- One of ten C13 outlets in a rack power strip: 200,000 a year, 230 V, 10 A.
- Datum: the outlet's front face, on its centre; depths run backward.
- Plug: IEC 60320 C14. The core that it surrounds is at most 23 × 15.8 mm and 18 mm long, with two corners cut on the earth side. Pins are 4 × 2 mm: line and neutral at (-2, ∓7) mm, earth at (2, 0).
- Pitch 30 mm; plugs are up to 27 mm wide.
- Channel: its front lies at 1.5 mm, with an opening 37.4 mm high and grooves 41.2 mm high from 2.8 to 5.2 mm.
- Contacts: 7 mm wide, 4.6 mm thick, entering from behind on the pins' axes. Tips at 4.2 mm, rod axes at 21.7 mm.
- A rear tray 19.4 × 24.6 mm snaps on with four hooks that reach 0.5 mm outward, 3.5 mm above and below centre.
- Loads: 150 N push by a plug; about 90 N from contacts into the tray.
- No finger may touch live metal; the plastic must bear 125 °C at live parts.

Front plate, recess and core are one moulding in PC V0, which bears the heat next to live metal. One piece also leads the plug's push from the core through a 2 mm floor and a 1.37 mm cup to the tongues in the channel.

The core is cored from behind into three contact cells and three empty ones. Outer walls are 1.2 mm and partitions 1 mm, so there is no thick block to sink. A skin of 1.5 mm remains in front, with entries 4.5 × 2.3 mm. Fingers stay out, and the contacts lie 4.2 mm back.

The recess is 22 × 30 mm. Two partitions run on 4.7 mm behind the floor, between the contacts' eyes, and lengthen the path from live to earth.

The ledges for the tray's hooks slope at 15 degrees, so a rearward push draws the hooks further on. Windows in the recess floor let the front mould half form them, without slides.

The model, in CadQuery:

```python
"""Outlet. z = 0 is the channel's front, 1.5 mm behind the outlet's front face; z runs forward."""

import math

import cadquery as cq

DRAFT, ROUND = 0.5, 0.3  # on moulded walls, and in their inside corners
PLAY, FIT = 0.2, 0.1  # a side, for pieces that slide and pieces that are seated
OPENING = 37.4  # between the lips
PITCH = 30
PLATE_H, SEAM = OPENING - 2 * PLAY, 0.3
PLATE_T, SKIN = 2, 1.5  # plates, and the other moulded walls
TONGUE_H, TONGUE_FRONT, TONGUE_BACK, JOGGLE = 40.6, -1.5, -3.5, 1.6
BEZEL_W, BEZEL_H = 27.5, 35
BEZEL_T = 1.5
FLOOR = 2
CORE_W, CORE_H, CORE_L, CORE_KEY, CORE_R = 15.8, 23, 18, 5.3, 3.2
RECESS_W, RECESS_H, RECESS_KEY, RECESS_R = 22, 30, 6, 5
PIN_SPAN = 14
PIN_OFFSET = 4
POLES = [(-PIN_OFFSET / 2, -PIN_SPAN / 2), (-PIN_OFFSET / 2, PIN_SPAN / 2), (PIN_OFFSET / 2, 0)]  # L, N, E
ENTRY_W, ENTRY_H, ENTRY_LEAD = 4.5, 2.3, 0.3
CELL_WALL, PARTITION, PARTITION_X, BARRIER_L = 1.2, 1, 2.5, 14
SOCKET_L = CORE_L + FLOOR
BACK_W = 19.4
BACK_ROOM = 5.1
NOTCH, HOOK, LEDGE = 3.4, 0.4, 0.9
RAKE = 15  # of barbs and ledges: a plug's push draws the hooks further on
HOOK_W = PIN_SPAN / 2 - NOTCH
HOOK_YS = (-PIN_SPAN / 4, PIN_SPAN / 4)


def level(z):
    return cq.Workplane("XY", origin=(0, 0, z))


def both_halves(half):
    return half + [(-x, *rest) for x, *rest in reversed(half)]


def keyed(width, height, key, radius, grow=0):
    """The C13 outline: round corners on the left, two chamfers on the earth side."""
    x, y = width / 2 + grow, height / 2 + grow
    key += grow * (2 - math.sqrt(2))
    points = [(-x, -y), (x - key, -y), (x, key - y), (x, y - key), (x - key, y), (-x, y)]
    return cq.Sketch().polygon(points + points[:1]).vertices("<X").fillet(radius + grow).reset()


def plate_section():
    """A face plate seen end on: it fills the opening, and its tongues run behind the lips."""
    edge, tip, knee = PLATE_H / 2, TONGUE_H / 2, PLATE_H / 2 - JOGGLE
    return both_halves([(knee, -PLATE_T), (knee + JOGGLE / 2, TONGUE_BACK), (tip, TONGUE_BACK), (tip, TONGUE_FRONT), (edge, TONGUE_FRONT), (edge, 0)])


def face_plate(width):
    """The plates butt on each other; their tongues have a lead-in for the grooves."""
    plate = (
        cq.Workplane("YZ", origin=(-width / 2, 0, 0))
        .polyline(plate_section())
        .close()
        .extrude(width)
        .edges("|Y")
        .filter(lambda edge: abs(edge.Center().z + PLATE_T) > FIT)
        .chamfer(SEAM)
    )
    bezel = (
        level(0)
        .placeSketch(cq.Sketch().rect(BEZEL_W, BEZEL_H).vertices().fillet(1).reset())
        .extrude(BEZEL_T, taper=2)
        .faces(">Z")
        .edges()
        .chamfer(0.4)
    )
    return plate.union(bezel)


def socket_core():
    """The C13 boss, its face at z = 0."""
    outline = keyed(CORE_W, CORE_H, CORE_KEY, CORE_R)
    boss = (
        level(-CORE_L)
        .placeSketch(outline)
        .extrude(CORE_L, taper=DRAFT)
        .faces(">Z")
        .edges()
        .chamfer(SEAM)
    )
    return level(-SOCKET_L).placeSketch(outline).extrude(FLOOR).union(boss)


def socket_mouth():
    """What is open to the front: the gap between the recess and the core, and the three entries."""
    rim = keyed(RECESS_W, RECESS_H, RECESS_KEY, RECESS_R, CORE_L * math.tan(math.radians(DRAFT)))
    mouth = (
        level(0)
        .placeSketch(rim)
        .extrude(-CORE_L, taper=DRAFT)
        .faces("<Z")
        .edges()
        .fillet(ROUND)
    )
    x, width, ledge = BACK_W / 2 + FIT, HOOK + PLAY, LEDGE - SOCKET_L
    for y in HOOK_YS:  # windows and ledges for the back's hooks
        window = (
            cq.Workplane("XZ", origin=(0, y + HOOK_W / 2 + PLAY, 0))
            .polyline(both_halves([(x, -SOCKET_L), (x, ledge), (x + width, ledge - width * math.tan(math.radians(RAKE))), (x + width, -CORE_L)]))
            .close()
            .extrude(HOOK_W + 2 * PLAY)
        )
        mouth = mouth.union(window)
    leads = (
        level(0)
        .pushPoints(POLES)
        .rect(ENTRY_W + 2 * ENTRY_LEAD, ENTRY_H + 2 * ENTRY_LEAD)
        .extrude(-ENTRY_LEAD, taper=45)
    )
    entries = level(0).pushPoints(POLES).rect(ENTRY_W, ENTRY_H).extrude(-SKIN)
    return mouth.cut(socket_core()).union(leads).union(entries)


def core_cells():
    """A cell for each contact, and three more that keep the walls even."""
    plan = (
        keyed(CORE_W, CORE_H, CORE_KEY, CORE_R, -CELL_WALL)
        .push([(0, -PIN_SPAN / 4), (0, PIN_SPAN / 4)])
        .rect(CORE_W, PARTITION, mode="s")
        .reset()
        .push([(PARTITION_X if y else -PARTITION_X, y) for x, y in POLES])
        .rect(PARTITION, PIN_SPAN / 2 + PARTITION, mode="s")
        .reset()
        .vertices()
        .filter(lambda v: abs(v.Center().y) < PIN_SPAN / 4 + PARTITION)
        .fillet(PARTITION / 2)
        .reset()
    )
    return level(-SOCKET_L).placeSketch(plan).extrude(SOCKET_L - SKIN, taper=DRAFT)


def barriers():
    """The partitions run on behind a socket, between the contacts' loops."""
    return (
        level(-SOCKET_L)
        .pushPoints([(0, -PIN_SPAN / 4), (0, PIN_SPAN / 4)])
        .rect(BARRIER_L, PARTITION)
        .extrude(2 * PLAY - BACK_ROOM, taper=DRAFT)
    )


# the cup round the recess
cup_outline = (
    keyed(RECESS_W, RECESS_H, RECESS_KEY, RECESS_R, SKIN)
    .vertices()
    .filter(lambda v: v.Center().x > 0)
    .fillet(SKIN)
    .reset()
)
cup = level(-PLATE_T).placeSketch(cup_outline).extrude(BEZEL_T - SOCKET_L + PLATE_T, taper=DRAFT)

# where the cup rises from the back of the plate
root_x, root_y = RECESS_W / 2 + SKIN + ROUND, RECESS_H / 2 + SKIN + ROUND
root = cq.selectors.BoxSelector((-root_x, -root_y, -PLATE_T - 0.01), (root_x, root_y, -PLATE_T + 0.01))

result = (
    face_plate(PITCH)
    .union(cup)
    .edges(root)
    .fillet(ROUND)
    .union(barriers().translate((0, 0, BEZEL_T)))
    .cut(socket_mouth().translate((0, 0, BEZEL_T)))
    .cut(core_cells().translate((0, 0, BEZEL_T)))
)
```
